- Clamps the sheet-steel cover of a release bearing against a carrier plate, so that friction holds the bearing where the clutch fingers drag it.
- Datum: the rear face of a support ring, 39.4 mm outside, on a 36.4 mm plastic sleeve. The spring stands on this face and is centred by the sleeve.
- The cover's bottom lies 1.1 mm behind the datum, give or take 0.2 mm, and has a 38.4 mm hole.
- Side force to start a slip: 30 to 120 N. Two greased faces slip, coefficient 0.1 to 0.2.
- Around the spring is the bearing ring's 55.2 mm recess, which shifts 1 mm any way.
- -40 to 120 °C, in grease; 300,000 a year.

Two slipping faces and the friction range call for 30/(2 × 0.1) = 150 N at least and 120/(2 × 0.2) = 300 N at most. Only 1.1 mm of height is free, so I choose a disc spring.

It is 0.8 mm thick, 36.7 mm in the bore and 52 mm outside, with a 6° cone. Free, it stands 1.6 mm high, and fitting presses it 0.5 mm flatter. The disc-spring formula gives about 230 N. At 0.2 mm less or more travel it gives 165 and 270 N, so the height's scatter stays inside the window.

The bore has 0.15 mm of play per side on the sleeve. When the recess shifts 1 mm, the rim still clears it by 1.6 − 1 − 0.15 = 0.45 mm.

The washer is blanked from spring strip, pressed to its cone, then hardened, tempered and blackened.

The model, in FreeCAD:

```python
"""Preload spring. A disc spring. Its bore stands on the support ring, and its rim presses on the cover's bottom.

The origin is on the axis, 18.9 mm in front of the datum, and +Z points to the rear. The cover's bottom is at z = 20;
the spring is drawn free, so its rim stands 0.5 mm beyond that.
"""

from math import cos, radians, tan

import FreeCAD as App
import Part
from FreeCAD import Vector

OUTER_REAR = 20
SPRING_D, SPRING_BORE, SPRING_T, SPRING_CONE, PRELOAD = 52, 36.7, 0.8, 6, 0.5
SPRING_RISE = (SPRING_D - SPRING_BORE) / 2 * tan(radians(SPRING_CONE))
SPRING_DEPTH = SPRING_T / cos(radians(SPRING_CONE))
SPRING_Z = OUTER_REAR + PRELOAD - SPRING_RISE - SPRING_DEPTH

profile = Part.makePolygon([
    Vector(SPRING_BORE / 2, 0, SPRING_Z),
    Vector(SPRING_D / 2, 0, SPRING_Z + SPRING_RISE),
    Vector(SPRING_D / 2, 0, OUTER_REAR + PRELOAD),
    Vector(SPRING_BORE / 2, 0, SPRING_Z + SPRING_DEPTH),
    Vector(SPRING_BORE / 2, 0, SPRING_Z),
])
result = Part.Face(profile).revolve(Vector(0, 0, 0), Vector(0, 0, 1), 360)
Part.show(result)
```
